Two of these discs, one on each end of a turning stainless axle, hold up the returning upper run of a rubber track on an underwater crawler. Measured from the track's middle, the axle's 18.08 mm seat runs from 24.7 to 62 mm with a groove of 14 mm floor diameter and 6 mm width centred at 51.5; inboard of the seat the axle is 19.92 mm thick, and its shoulder has a 0.3 mm chamfer; a fixed bearing flange ends at 23.5. The belt's inner face lies 59 mm above the axle's centre and carries guide horns 18 mm high between 11 and 39 mm; each pair bears about 120 N in silty water, discs must come off for service, and 240 are needed a year.

The load is small, so wear, corrosion and silt decide. Acetal doesn't rust and machines cleanly. At 240 a year a mould isn't worth its price, so the disc is turned from a sawn blank.

The axle's height sets the tread at 118 mm diameter. It runs from 40 to 70 mm, just outside the horns. A 28 mm hub reaches in to 24 mm, which leaves 0.5 mm to the bearing flange and 27 mm below the horns' tips.

The 18 mm bore grips the seat lightly and ends blind at 63 mm. The closed outer face, 7 mm thick there, keeps silt off the axle's end.

A radial M8 thread takes a dog-point screw into the axle's groove. A 16 mm screw sits 36 mm below the tread, clear of the rubber. One key unlocks the disc. The closed face leaves a screw puller no axle end to push on, so a slide hammer hooked behind the rim draws the disc off its 0.08 mm press fit.

The 2 mm chamfer at the bore's mouth lets the disc lock: it clears the axle's shoulder by 0.64 mm. A 1 mm chamfer would meet the shoulder and stop the disc 0.36 mm short; the screw's 5.5 mm dog has only 0.25 mm of play each side, so it would miss the groove by 0.11 mm.

The model, in CadQuery:

```python
"""Carrier roller."""

import cadquery as cq

SMALL_D = 118
WHEEL_IN = 40
WHEEL_OUT = 70
SEAT_D = 18
AXLE_END = 62
BUSH_LIP = 3.5
DOG_Z = 51.5
DOG_GROOVE = (14, 6)
HANGER_W = 40
HUB_IN = HANGER_W / 2 + BUSH_LIP + 0.5
MOUTH_CHAMFER = 2  # clears the axle's shoulder, so that the set screw finds its groove


def disc_profile(d, hub):
    """A wheel disc with a closed outer face; z is the distance from the track's middle."""
    r, seat = d / 2, SEAT_D / 2
    start = [(seat + MOUTH_CHAMFER, HUB_IN), (14, HUB_IN), (14, WHEEL_IN)] if hub else [(seat + MOUTH_CHAMFER, WHEEL_IN)]
    return [*start, (r - 1, WHEEL_IN), (r, WHEEL_IN + 1), (r, WHEEL_OUT - 3), (r - 3, WHEEL_OUT), (0, WHEEL_OUT),
            (0, AXLE_END + 1), (seat, AXLE_END + 1), (seat, start[0][1] + MOUTH_CHAMFER)]


CARRIER_ROLLER = disc_profile(SMALL_D, True)
SET_SCREW_L = 16
SET_SCREW_R = DOG_GROOVE[0] / 2 + SET_SCREW_L


def disc_holes(d):
    """The set screw lies deep under the tread."""
    thread = SET_SCREW_R + 2
    access = cq.Workplane("YZ", origin=(d / 2, 0, DOG_Z)).circle(8.1 / 2).extrude(-(d / 2 - thread))
    tapped = cq.Workplane("YZ", origin=(thread, 0, DOG_Z)).circle(8 / 2).extrude(-(thread - DOG_GROOVE[0] / 2))
    return access.union(tapped)


result = (
    cq.Workplane("XZ")
    .polyline(CARRIER_ROLLER)
    .close()
    .revolve(360, (0, 0, 0), (0, 1, 0))
    .cut(disc_holes(SMALL_D))
)
```
